- Two of these hang one gearbox under a robot's deck, one on each side of it.
- Datum: the wheel axle's height, on the line of the gearbox's two cross holes.
- Gearbox: 18.8 mm thick, flat sides, M3 holes 8.75 mm above and below the datum. M3 x 30 screws go through both hangers and the gearbox into nuts 2.4 mm high.
- Deck: 3 mm acrylic, underside at 11.6, top at 14.6. Its openings are 12.3 mm long: the inner one is a closed slot 3.3 mm wide, the outer one a notch 2.25 mm deep, open toward the wheel.
- Load: up to 7 N downward on one hanger, from the overhung wheel.
- Must be fitted by hand from above or from the side.
- Yearly need: 80,000. Used indoors.

The 3.3 mm opening suits 3 mm sheet, and a flat shape can be nested between the decks on the same acrylic, so I laser-cut it.

It is a T. The stem is 12 mm wide, with 0.3 mm of play in the opening. The head is 15 mm wide and 5 mm high and rests on the deck with 1.35 mm on each side. At 7 N those two shoulders, 8.1 mm² together, see 0.9 MPa in the closed slot. At the outer notch only 2.1 mm of the 3 mm thickness lies on the deck, so there the same load on 5.7 mm² gives 1.2 MPa, which is still little for acrylic.

The stem ends 12 mm below the datum, which leaves 1.65 mm of sheet under the lower 3.2 mm hole. At that hole the section is 8.8 x 3 mm, so the pull is only 0.3 MPa. The lower corners are rounded to 1.5 mm, which helps the stem find its opening. Two brackets, gearbox and nut add up to 27.2 mm, so the 30 mm screw fills its nut.

The model, in CadQuery:

```python
"""Motor bracket. A T whose head rests on the lower deck; the origin is level with the axle."""

import cadquery as cq

M3_CLOSE = 3.2
TYRE_D = 65
CASE_W = 22.5
MOUNT_PITCH = 17.5
SEAT_PAD_H = 0.35
SHEET = 3
BRACKET_W, BRACKET_HEAD_W, BRACKET_HEAD_H, BRACKET_DROP = 12, 15, 5, 12
AXLE_Z = TYRE_D / 2
LOWER_Z = AXLE_Z + CASE_W / 2 + SEAT_PAD_H  # 0.1 above a flat of the upper motor nuts, so the deck keeps them from turning
LOWER_TOP = LOWER_Z + SHEET

shoulder = LOWER_TOP - AXLE_Z
head = cq.Workplane("XY", origin=(0, shoulder, 0)).box(
    BRACKET_HEAD_W, BRACKET_HEAD_H, SHEET, centered=(True, False, False)
)
bracket = (
    cq.Workplane("XY", origin=(0, -BRACKET_DROP, 0))
    .box(BRACKET_W, BRACKET_DROP + shoulder, SHEET, centered=(True, False, False))
    .union(head)
    .edges("|Z").edges("<Y").fillet(1.5)
    .edges("|Z").edges(">Y").fillet(0.5)
    .faces(">Z").workplane(origin=(0, 0, 0))
    .rarray(1, MOUNT_PITCH, 1, 2)
    .hole(M3_CLOSE)
)

result = bracket
```
